A delivery robot lifts shelf carts on this platform. The datum is a point on the robot's centreline. Four posts with 58 mm flanges and M5 threads at 27 x 38 mm carry the part, 150 mm to each side, 205 ahead and 220 behind; a screw head 10 mm across in each post's centre must be reached from above. The cart rests on two bearers 80 mm wide, centred 185 to each side, and one post may take 1,500 N. Lowered, the part covers a body 462 mm wide that ends 349 behind, with corners of about 87 mm; its sides are bowed to a radius of about 3,500 mm and its end to about 1,500 mm. A column's back stands 311 ahead. Two cover screws, 189 to each side and 82 behind, need a way for a driver. Ribs 16 mm deep and 4 thick join the underside 96 to each side, and a 1 mm mat goes on top. Hands touch the rim. Build 300 a year.

The bearers lie partly over the posts' flanges, so the plate has little to span. The worst case is a bearer that touches only with its outer edge, 46 mm outside a flange. 1,500 N there gives 69 N m; spread over some 150 mm of width, a 4 mm plate bends to about 170 MPa. S355 allows that.

It is laser-cut to the body's outline, 462 x 655, with its front edge 5 mm behind the column and 32 mm corners there. Each post has a 14 mm hole for the screw in its centre and four countersunk M5 holes, so no head stands in the bearers' way. The M5 holes are drilled after the ribs are welded on and the plate is pressed flat, because welding would shift them. Two 20 mm holes give access to the cover's screws. The rim is chamfered 0.4 mm on both faces for the hands.

The part in OpenSCAD (millimetres):

```openscad
// Deck plate.

$fn = 96;
eps = 0.01;

SIDES = [1, -1];  // left, right
EDGE_BREAK = 0.4;  // on the rim, which hands touch
ARC_STEPS = 48;

// The points on the left, then their mirror images on the right.
function both(points) = [for (side = SIDES, p = points) [side * p.x, p.y]];

function grid(wide, long, x = 0, y = 0) =
    [for (i = SIDES, j = SIDES) [x + i * wide / 2, y + j * long / 2]];

// wide, long, corner radius, side radius, end radius, middle
SURROUND_PLAN = [464, 706, 88, 3500, 1500, -3];
SURROUND_SCREWS = both([[121, -331], [189, 82]]);
JACKS = concat(both([[150, -205]]), both([[150, 220]]));
DECK_T = 4;
DECK_FRONT = -306;
DECK_R = 32;
CLUSTER = [27, 38];
CLUSTER_HOLE = 14;
ACCESS_D = 20;
SCREW_R = 3;
SCREW_HEAD_R = 5.6;

DECK_SCREWS = [for (jack = JACKS) each grid(CLUSTER.x, CLUSTER.y, jack.x, jack.y)];

function direction(v) = atan2(v.y, v.x);

// Points of an arc, without its last one, where the next arc starts.
function arc(centre, r, from, to) =
    [for (i = [0 : ARC_STEPS - 1])
        let (a = from + (to - from) * i / ARC_STEPS)
        centre + r * [cos(a), sin(a)]];

// The bowed plan of the base, in tangent arcs, cut straight at the front.
module deck_outline(inset = 0) {
    wide = SURROUND_PLAN[0];
    long = SURROUND_PLAN[1];
    corner = SURROUND_PLAN[2];
    side_r = SURROUND_PLAN[3];
    end_r = SURROUND_PLAN[4];
    middle = [0, SURROUND_PLAN[5]];
    rim = 1 + inset;

    side_c = [wide / 2 - side_r, 0];
    end_c = [0, long / 2 - end_r];
    apart = norm(end_c - side_c);
    way = (end_c - side_c) / apart;
    along = (pow(side_r - corner, 2) - pow(end_r - corner, 2) + apart * apart) / (2 * apart);
    centre = side_c + way * along
        + [-way.y, way.x] * sqrt(pow(side_r - corner, 2) - along * along);
    side_a = direction(centre - side_c);
    end_a = direction(centre - end_c);

    // the front corner's fillet touches the front edge and the corner arc
    front_c = middle + [centre.x, -centre.y];
    drop = DECK_FRONT + DECK_R - front_c.y;
    fillet_c = front_c + [sqrt(pow(corner - 1 - DECK_R, 2) - drop * drop), drop];
    fillet_a = direction(fillet_c - front_c);

    right = concat(
        arc(fillet_c, DECK_R - inset, -90, fillet_a),
        arc(front_c, corner - rim, fillet_a, -side_a),
        arc(middle + side_c, side_r - rim, -side_a, side_a),
        arc(middle + centre, corner - rim, side_a, end_a),
        arc(middle + end_c, end_r - rim, end_a, 90)
    );
    rear = middle + [0, long / 2 - rim];
    left = [for (i = [len(right) - 1 : -1 : 0]) [-right[i].x, right[i].y]];

    polygon(concat(right, [rear], left));
}

// Round holes through the deck.
module holes(points, d) {
    for (p = points)
        translate([p.x, p.y, -eps])
            cylinder(d = d, h = DECK_T + 2 * eps);
}

// ISO 10642 M5
module countersunk_holes(points) {
    sink = SCREW_HEAD_R - SCREW_R;
    holes(points, 2 * SCREW_R);
    for (p = points)
        translate([p.x, p.y, DECK_T - sink])
            cylinder(r1 = SCREW_R, r2 = SCREW_HEAD_R + eps, h = sink + eps);
}

difference() {
    hull() {
        linear_extrude(DECK_T)
            deck_outline(EDGE_BREAK);
        translate([0, 0, EDGE_BREAK])
            linear_extrude(DECK_T - 2 * EDGE_BREAK)
                deck_outline();
    }
    holes(JACKS, CLUSTER_HOLE);
    holes([for (at = SURROUND_SCREWS) if (at.y > DECK_FRONT) at], ACCESS_D);
    countersunk_holes(DECK_SCREWS);
}
```
